The whole radar lift hangs on the back of the robot by this one piece, and it has to unbolt as a unit.

The datum is the centre of the opening in the rear body panel, which is 302 mm wide and 114 high. Behind the panel is the frame's steel hitch plate, 10 mm thick, with M10 threads at x = ±125, z = ±35. It has a window of its own in the middle, 190 x 80, that we'd like covered. On the lift's side, two aluminium arms of 60 mm square tube with a 4 mm wall join it for good, centred at x = ±65, z = -25.

Worst case is the radar catching a kerb. Before it breaks free it drags rearward with 2 kN, 715 mm below the datum. Road spray all year. 30 a year.

The kerb case decides everything: 2 kN at 715 mm is 1,430 N m, and it tries to pull the lower edge off the hitch. Tipping about the upper edge, each lower screw takes about 8 kN, which M10 carries.

That pull bends the plate between the arm's side and the screw, 30 mm apart: 240 N m. Over half the plate's height, a 20 mm thickness gives about 65 MPa. At 12 mm it would be 180, and 6061 bears only about 110 beside a weld. So it is 20 mm thick, in an alloy that welds to the arms.

The arms' undersides lie flush with the plate's lower edge, so a fillet weld has no ledge there, just where the kerb pulls hardest. That edge therefore has a 4 mm x 45° chamfer under each arm, on the lift's side, so that a bevel weld takes the arm's whole 4 mm wall.

The outline is 298 x 110 mm with rounded corners. It passes the panel's opening with 2 mm all round and covers the hitch plate's window. Four 11 mm holes take the screws. The plate is laser-cut, drilled, chamfered, and coated after the arms are welded on.

CAD program (CadQuery, mm):

```python
"""Lift flange, drawn where it stands on the robot: x across, y to the rear, z up from the road.
The centre of the panel's opening is at x = 0, z = 760; the plate's face on the hitch is at y = 953."""

import cadquery as cq

FRAME_Y = 943
HITCH_X = 150
HITCH_T = 10
FLANGE_T = 20
ARM = (60, 60)
ARM_WALL = 4
ARM_X = 65
ARM_Z = 735
CLEAR = {3: 3.4, 3.5: 4, 4: 4.5, 5: 5.5, 6: 6.6, 8: 9, 10: 11, 12: 13.5}
SIDES = (1, -1)

HITCH_SCREWS = [(s * 125, z) for s in SIDES for z in (725, 795)]
FLANGE_Y = FRAME_Y + HITCH_T + FLANGE_T

plate = (
    cq.Workplane("XZ", origin=(0, FLANGE_Y, 0))
    .moveTo(0, 760)
    .rect(2 * HITCH_X - 2, 110)
    .extrude(FLANGE_T)
    .edges("|Y")
    .fillet(8)
)
plate = plate.cut(
    cq.Workplane("XZ", origin=(0, FLANGE_Y, 0))
    .pushPoints(HITCH_SCREWS)
    .circle(CLEAR[10] / 2)
    .extrude(FLANGE_T)
)

low = ARM_Z - ARM[1] / 2  # the arms' undersides, flush with the plate's lower edge
for s in SIDES:  # a chamfer under each arm, for a bevel weld through its whole wall
    plate = plate.cut(
        cq.Workplane("YZ", origin=(s * ARM_X - ARM[0] / 2, 0, 0))
        .polyline([(FLANGE_Y - ARM_WALL, low), (FLANGE_Y, low), (FLANGE_Y, low + ARM_WALL)])
        .close()
        .extrude(ARM[0])
    )

result = plate
```
